Thermoelectric modules cool a laboratory block and give off up to 150 W into an aluminium base plate. Fins under that plate must pass the heat to room air.
- Base plate: flat underside, 116 mm long in the direction of the air, with two walls 29 mm high that stand 78 mm apart.
- A thermal switch takes up the first 9 mm at the front end of this channel.
- A flat platform closes the channel 30 mm below the base plate.
- Air: drawn from front to rear by an 80 mm fan of 100 Pa, through a duct mouth 73 × 29 mm.
- The base plate should stay within about 35 K of the air at 150 W.
- Everything here circles at 1.5 mm radius and 1,800 rpm, which is 53 m/s².
- The cost must suit 1,500 instruments a year, with one set of fins each.

A small fan and a 35 K limit call for much surface in a shallow channel. Thirty-four fins of 106 × 29 mm give 34 × 2 × 0.106 × 0.029 = 0.21 m².

They stand at a pitch of 2.3 mm with gaps of 1.8 mm. Gaps 29 mm deep are then 16 times as deep as wide, too slender for an ordinary extrusion, and milling them from solid would cost too much. The pack is instead folded from one strip of nearly pure aluminium, which bends tightly and conducts well. Its flat crests give the thermal epoxy a broad joint with the base plate.

The strip is 0.5 mm thick. Each fin carries 150 / 34 = 4.4 W, and from root to tip it loses 4.4 × 0.029 / (2 × 220 × 53 × 10⁻⁶) = 5.5 K. Half the thickness would double that.

The pack is 76.4 mm wide, which leaves 0.8 mm at each wall for fitting, and 1 mm stays free above the platform. The 106 mm length ends 1 mm short of the thermal switch.

The part in build123d (millimetres):

```python
"""Fin pack, the way up it is fitted: z = 0 is its free underside, and the crests at z = 29 are glued to the base plate."""

from build123d import *

FINS, FIN_PITCH, FIN_H, FIN_T, FIN_L = 34, 2.3, 29, 0.5, 106
UP = (Align.CENTER, Align.CENTER, Align.MIN)

with BuildPart() as pack:
    Box((FINS - 1) * FIN_PITCH + FIN_T, FIN_L, FIN_H, align=UP)
    with Locations(*[((k + 1 - FINS / 2) * FIN_PITCH, 0, FIN_T * (1 if k % 2 else -1)) for k in range(FINS - 1)]):
        Box(FIN_PITCH - FIN_T, FIN_L, FIN_H, align=UP, mode=Mode.SUBTRACT)

result = pack.part
```
